Four push buttons steer a toy from its handset: ahead, back, left and right. Each needs a mark for its direction. The datum is the button's axis on the circuit board's face; z points to the thumb.

- Front panel: 11.9 mm hole, underside at z 5.05, outer face at z 7.95.
- Ribs beside the hole, 6.95 mm from the axis, on two sides.
- The next button's axis is 14 mm away, on the side opposite the marked direction.
- Rubber dome under the button: 3.9 mm wide, top at z 4.0 when free. It pushes the button up and should be slightly pressed at rest.
- The rubber mat round it is 0.8 mm thick, with 2.6 mm holes down to the board at (±5.2, ±5.2).
- Travel is 1.0 mm. A hard push must end on the board, not on the dome.

Yearly need: 400,000.

One shape serves all four directions: it carries an arrow and is simply turned, so a single mould makes all 400,000. It is ABS, coloured right through.

The cap is 11.5 mm across and stands 1.8 mm out of the panel, so it is still 0.8 mm proud when pressed. Under the panel a flange 13.6 mm wide and 1.2 mm thick keeps it in. Its straight sides run 0.15 mm from the ribs, which stops the arrow from turning.

Four feet pass through the mat's holes and end 1.0 mm above the board. They set the travel and take a hard push past the dome.

A solid cap would sink at its face, so a ring is cored out from below, leaving about 1.3 mm at the side and 1.7 mm on top. The 3 mm core left in the middle rests on the dome and presses it by 0.15 mm, so the button does not rattle. This core is itself 3.2 mm thick at its root, and the arrow, 0.5 mm deep, leaves only 1.2 mm of the top over it. A slight sink is still to be expected there; it falls within the arrow's recess, not on the face round it.

Toward its neighbour the flange is cut back 0.5 mm, which leaves room for the gate's scar.

CAD program (OpenSCAD, mm):

```openscad
// Button. Z counts from the handset's back: the board's face, the brief's z 0, is at KEYPAD_Z = 14.85. The arrow points to +Y.

$fn = 96;

PLATE = 1.2;  // thickness of the flange
HAND_WALL = 1.3;
HAND_SPLIT = 13.4;
HAND_TOP = 21.2;
KEY_D = 11.5;
KEY_TRAVEL = 1.0;
KEY_TOP = 24.6;
KEY_FLANGE = [13.6, 13.6];
KEY_FOOT = [5.2, 5.2];
FOOT_D = 1.4;
FLANGE_R = 0.8;
GATE_ROOM = 0.5;  // a direction button's flange is cut back toward its neighbour, for the gate's scar
HAND_BOARD_T = 1.2;
HAND_BOARD_Z = HAND_SPLIT + 0.25;
KEYPAD_Z = HAND_BOARD_Z + HAND_BOARD_T;
HAND_CEILING = HAND_TOP - HAND_WALL;
KEY_UNDER = HAND_CEILING - PLATE;
eps = 0.01;

function lean(height, taper) = height * tan(taper);

// An outline sunk from the face at z. It narrows toward its floor by the taper.
module sunk_prism(points, z, depth, taper) {
    hull() {
        translate([0, 0, z - depth])
            linear_extrude(eps)
                offset(delta = -lean(depth, taper)) polygon(points);
        translate([0, 0, z + eps])
            linear_extrude(eps)
                offset(delta = lean(eps, taper)) polygon(points);
    }
}

// A block with round corners.
module rounded_block(size, r, z0, z1) {
    translate([0, 0, z0])
        linear_extrude(z1 - z0)
            offset(r = r) square([size[0] - 2 * r, size[1] - 2 * r], center = true);
}

// The round front, d across at the top and wider below by the taper, with a fillet of r at its top edge.
module front(d, z0, z1, taper, r) {
    arc_x = d / 2 + lean(r, taper) - r / cos(taper);
    steps = 24;
    rotate_extrude()
        polygon([
            [0, z0],
            [d / 2 + lean(z1 - z0, taper), z0],
            for (i = [0 : steps])
                let (a = taper + (90 - taper) * i / steps)
                [arc_x + r * cos(a), z1 - r + r * sin(a)],
            [0, z1]
        ]);
}

// A foot, d across at its tip and wider toward the flange by the taper.
module foot(d, z0, z1, taper) {
    translate([0, 0, z0])
        cylinder(h = z1 - z0, r1 = d / 2, r2 = d / 2 + lean(z1 - z0, taper));
}

// A button with a flange under the front, and feet that stop on the board.
module key(d, top, flange, foot_at) {
    front(d, HAND_CEILING - eps, top, 1, 0.08 * d);
    rounded_block(flange, FLANGE_R, KEY_UNDER, HAND_CEILING);
    for (x = [-1, 1], y = [-1, 1])
        translate([x * foot_at[0], y * foot_at[1], 0])
            foot(FOOT_D, KEYPAD_Z + KEY_TRAVEL, KEY_UNDER + eps, 1);
}

// The ring-shaped hollow under the front, around a middle post.
module hollow() {
    rotate_extrude()
        polygon([
            [1.5, KEY_UNDER - eps],
            [KEY_D / 2 - 1.2, KEY_UNDER - eps],
            [KEY_D / 2 - 1.2, KEY_UNDER],
            [KEY_D / 2 - 1.3, KEY_TOP - 1.7],
            [1.6, KEY_TOP - 1.7],
            [1.5, KEY_UNDER]
        ]);
}

module button() {
    difference() {
        key(KEY_D, KEY_TOP, KEY_FLANGE, KEY_FOOT);
        hollow();
        // room for the gate's scar
        translate([-KEY_FLANGE[0], -KEY_FLANGE[1] / 2 + GATE_ROOM - 10, KEY_UNDER - 1])
            cube([2 * KEY_FLANGE[0], 10, PLATE + 2]);
        // arrow
        sunk_prism([[0, 3.4], [-2.9, -1.7], [2.9, -1.7]], KEY_TOP, 0.5, 40);
    }
}

button();
```
